- Closes the port edge of an underwater vehicle's waist frame, and is the place where fittings screw on.
- Datum: the nose plate's front face is x = 0, aft positive; z = 0 is mid-waist.
- Frame: two level 6 mm aluminium plates, 64 mm apart, welded to this part. Their edge runs from 262 mm off centre at x = 6 to 345 at x = 200, straight to x = 1,720, then in to 190 at the tail plate, x = 2,168. Both corners are rounded at 40 mm.
- Nose guard: M6 screws at x = 250 and 305, z = -18.
- Lashing lugs: M6 at x = 435 and 1,575, z = -16; above each, at z = 10, an M10 eye bolt goes through into a block behind.
- Zinc anodes: M6 at x = 1,010, 1,130, 1,210, 1,330, 1,637 and 1,693, z = 0.
- Lift: 1.7 kN at one eye bolt.
- Sea water to 100 m. 20 a year.

Welded between the two plates, a band turns them into a closed edge that resists twist. It is a strip of 6 mm 5052-H32, 64 mm high to fill the gap, and the same thickness as its neighbours.

The edge is straight but for two corners, so the strip is cut flat and kinked twice on the brake, by about 23° and 19°. The inside radius of 34 mm gives the plates' 40 mm outside. Both ends stop 4 mm short of nose and tail plates, which leaves room for weld.

Ten holes are tapped M6, so guard, lugs and anodes screw on from outside after the frame is closed. The eye bolts get plain 11 mm holes: their 1.7 kN belongs in the blocks behind, since 6 mm is too little thread for an M10 in lifting.

The part in build123d (millimetres):

```python
"""Port waist band."""

import functools
import math
from build123d import *

X, Y, Z = Vector(1, 0, 0), Vector(0, 1, 0), Vector(0, 0, 1)
SIDES = (-1, 1)  # port, starboard
CLEAR = {3: 3.4, 4: 4.5, 5: 5.5, 6: 6.6, 8: 9, 10: 11, 12: 13.5, 14: 15.5, 22: 22.5}  # ISO 273 up to M14; 22.5 is for 22 mm panel fittings
WAIST = 38
WAIST_T = 6
WAIST_Y = 345
TAIL_X = 2168
WAIST_PLAN = [(WAIST_T, 262), (200, WAIST_Y), (1720, WAIST_Y), (TAIL_X, 190)]
GUARD_Z = -18
GUARD_SCREWS = (250, 305)
LUG_X, LUG_SCREWS = (435, 1575), (-16, 10)  # the upper screw is an eye bolt
EYE_THREAD = (10, 30)
LONG_ANODE, SHORT_ANODE = (180, 26, 10, 60, 6), (90, 26, 10, 28, 6)
WAIST_ANODES = ((1070, LONG_ANODE), (1270, LONG_ANODE), (1665, SHORT_ANODE))


def aim(at, way, across=None):
    """A place whose z points that way."""
    return Location(Plane(origin=Vector(at), x_dir=across, z_dir=way))


def rod(at, way, d, length, mode=Mode.ADD):
    with Locations(aim(at, way)):
        Cylinder(d / 2, length, align=(Align.CENTER, Align.CENTER, Align.MIN), mode=mode)


def bore(at, way, d, length):
    rod(at, way, d, length, Mode.SUBTRACT)


def path(points, radii=None):
    """Lines through the points, with a radius at each corner; without radii, as fair as the corners allow."""
    points = [Vector(p) for p in points]
    radii = radii if isinstance(radii, list) else [radii] * len(points)
    edges, start = [], points[0]
    for a, b, c, radius in zip(points, points[1:], points[2:], radii):
        run = min((a - b).length, (c - b).length) / 2 - 10 if radius is None else radius * math.tan(math.radians((b - a).get_angle(c - b)) / 2)
        into, out = b + (a - b).normalized() * run, b + (c - b).normalized() * run
        edges += [Edge.make_line(start, into), Edge.make_tangent_arc(into, b - a, out)] if run else [Edge.make_line(start, b)]
        start = out
    return edges + [Edge.make_line(start, points[-1])]


def outline(plane, points, radii=0):
    """A closed polygon on the plane, with rounded corners."""
    points = [Vector(*p) for p in points]
    middle = (points[0] + points[-1]) / 2
    return plane * Face(Wire(path([middle, *points, middle], radii))).clean()


def beside(points, radii, gap):
    """The same line a gap to its left, and the radii that its corners then have."""
    points = [Vector(*p) for p in points]
    left = [Z.cross(b - a).normalized() for a, b in zip(points, points[1:])]
    corners = [p + (m + n) * (gap / (1 + m.dot(n))) for p, m, n in zip(points[1:], left, left[1:])]
    moved = [points[0] + left[0] * gap, *corners, points[-1] + left[-1] * gap]
    return [(p.X, p.Y) for p in moved], [r - gap * math.copysign(1, m.cross(n).Z) for r, m, n in zip(radii, left, left[1:])]


def strip(plane, points, thickness, radius):
    """The section of a bent sheet: the points are one face, the metal lies to their left, the radius is inside."""
    turns = [(Vector(*b) - Vector(*a)).cross(Vector(*c) - Vector(*b)).Z for a, b, c in zip(points, points[1:], points[2:])]
    radii = [radius + thickness * (turn > 0) for turn in turns]
    other, other_radii = beside(points, radii, thickness)
    return outline(plane, [*points, *other[::-1]], [0, *radii, 0, 0, *other_radii[::-1], 0])


def mirrored(piece):
    with BuildPart() as other:
        add(piece)
        mirror(about=Plane.XZ, mode=Mode.REPLACE)
    return other.part


def anode_holes(size):
    return [X * e * size[3] for e in SIDES]


def anode_screws():
    return [x + at.X for x, size in WAIST_ANODES for at in anode_holes(size)]


@functools.cache
def make_waist_band(side):
    if side < 0:
        return mirrored(make_waist_band(1))
    (a, b, c, d), inner = WAIST_PLAN, WAIST - WAIST_T
    ends = [Vector(*p) + (Vector(*q) - Vector(*p)).normalized() * 4 for p, q in ((d, c), (a, b))]
    with BuildPart() as band:
        extrude(strip(Plane.XY.offset(-inner), [(ends[0].X, ends[0].Y), c, b, (ends[1].X, ends[1].Y)], WAIST_T, 34), 2 * inner, Z)
        for x, z in [*[(x, GUARD_Z) for x in GUARD_SCREWS], *[(x, LUG_SCREWS[0]) for x in LUG_X], *[(x, 0) for x in anode_screws()]]:
            bore((x, WAIST_Y, z), -Y, 6, WAIST_T)
        for x in LUG_X:
            bore((x, WAIST_Y, LUG_SCREWS[1]), -Y, CLEAR[EYE_THREAD[0]], WAIST_T)
    return band.part


result = make_waist_band(-1)
```
